A linear slide runs on two 30 mm round shafts, and each needs a support along the 540 mm between two end blocks. The shaft's axis lies 44 mm above a milled machine bed. Open ball bushings pass along the shaft in a carriage whose flat underside is 20 mm above the bed; above that height the support may use only a 56 degree wedge that opens downwards from the axis. Customers bolt down with M8.

The shaft has M8 threads in its underside, 14 mm deep, at 68, 207, 346 and 485 mm from the drive block; 30 mm cap screws fit them. A cover strip on spacers 7 mm in diameter needs M3 threads 21 mm outboard of the axis, at 196 to 526 mm from that block in steps of 66 mm. The same piece must serve left and right. Worst load at the shaft is 2,880 N down, or 2,880 N sideways together with 1,960 N up or down, since the side load acts on the carriage's top, 34 mm above the axis. We need 1,000 a year.

A constant section 539 mm long, 1,000 times a year, suits an own extrusion in 6063-T6. The foot and the shaft seat are then milled, since they set the height.

The web tapers from 32 mm to a 12 mm neck, which stays more than 1 mm inside the wedge. The foot is 72 mm wide and 7 mm thick. Side load and lift together pull about (2,880 x 44 + 1,960 x 36) / 61.5 = 3.2 kN on a bed bolt, 9.5 mm from the web; over 60 mm of foot that is 62 MPa, against a yield point of some 170 MPa. A shallow channel underneath leaves two bearing strips on the bed.

The shaft screws sit in 14 mm bores, 10 mm deep, so their 8 mm heads stay above the bed and 11 mm of thread engages. Bed holes are 9 mm, 25.5 mm to each side and in line with the shaft screws. Both flanges carry the M3 threads, so one piece fits either side.

The part in CadQuery (millimetres):

```python
"""Support rail. x counts from midway between the end blocks, with the drive block at x = -270; y counts from the shaft's axis and z up from the bed."""

import math
import cadquery as cq

SPAN = 540  # between the end blocks
AXIS_Z = 44  # shaft's axis above the bed
SHAFT_D = 30
EDGE = 0.5  # radius on the foot's upper edges
SINK = 0.3  # countersink at the top of the bed holes
CLEAR = {3: 3.4, 4: 4.5, 8: 9, 14: 15}
SIDES = (-1, 1)
RAIL_L, RAIL_W, FOOT_T = SPAN - 1, 72, 7
RAIL_BASE, RAIL_NECK, RAIL_BLEND = 32, 12, 2
NECK_Z = AXIS_Z - math.sqrt(SHAFT_D**2 - RAIL_NECK**2) / 2
RELIEF_W, RELIEF_T = 18, 1  # channel under the foot
BOLT_D, BOLT_Y = 9, 25.5  # bed face: clearance holes for M8
BOLT_X = [-202 + 139 * k for k in range(4)]
SHAFT_SCREW = 8
SHAFT_SCREW_Z = 10
SHAFT_SCREW_BORE = 14
BRACE_L = 356
BRACE_X = SPAN / 2 - 1 - BRACE_L / 2  # middle of the cover strip
POST_X = [BRACE_X + 66 * (k - 2.5) for k in range(6)]  # spacers under the cover strip
POST_Y = 21
POST_SCREW = 3


def foot_edges(body, y):
    """The lengthwise edges on top of the foot, at y to both sides."""
    return body.edges("|X").filter(
        lambda e: abs(e.Center().z - FOOT_T) < 0.01 and abs(abs(e.Center().y) - y) < 0.01
    )


rail = (
    cq.Workplane("YZ", origin=(-RAIL_L / 2, 0, 0))
    .moveTo(RAIL_NECK / 2, NECK_Z)
    .threePointArc((0, AXIS_Z - SHAFT_D / 2), (-RAIL_NECK / 2, NECK_Z))
    .lineTo(-RAIL_BASE / 2, FOOT_T)
    .lineTo(-RAIL_W / 2, FOOT_T)
    .lineTo(-RAIL_W / 2, 0)
    .lineTo(-RELIEF_W / 2, 0)
    .lineTo(-RELIEF_W / 2, RELIEF_T)
    .lineTo(RELIEF_W / 2, RELIEF_T)
    .lineTo(RELIEF_W / 2, 0)
    .lineTo(RAIL_W / 2, 0)
    .lineTo(RAIL_W / 2, FOOT_T)
    .lineTo(RAIL_BASE / 2, FOOT_T)
    .close()
    .extrude(RAIL_L)
)
rail = foot_edges(rail, RAIL_W / 2).fillet(EDGE)
rail = foot_edges(rail, RAIL_BASE / 2).fillet(RAIL_BLEND)

foot_top = cq.Workplane("XY", origin=(0, 0, FOOT_T))
underside = cq.Workplane(cq.Plane(origin=(0, 0, 0), xDir=(1, 0, 0), normal=(0, 0, -1)))

rail = (
    rail.copyWorkplane(foot_top)
    .pushPoints([(x, side * BOLT_Y) for x in BOLT_X for side in SIDES])
    .cskHole(BOLT_D, BOLT_D + 2 * SINK, 90)
)
rail = (
    rail.copyWorkplane(underside)
    .pushPoints([(x, 0) for x in BOLT_X])
    .cboreHole(CLEAR[SHAFT_SCREW], SHAFT_SCREW_BORE, SHAFT_SCREW_Z)
)
# Both flanges have the cover strip's M3 holes, so that one piece serves left and right
rail = (
    rail.copyWorkplane(foot_top)
    .pushPoints([(x, side * POST_Y) for x in POST_X for side in SIDES])
    .hole(POST_SCREW)
)

result = rail
```
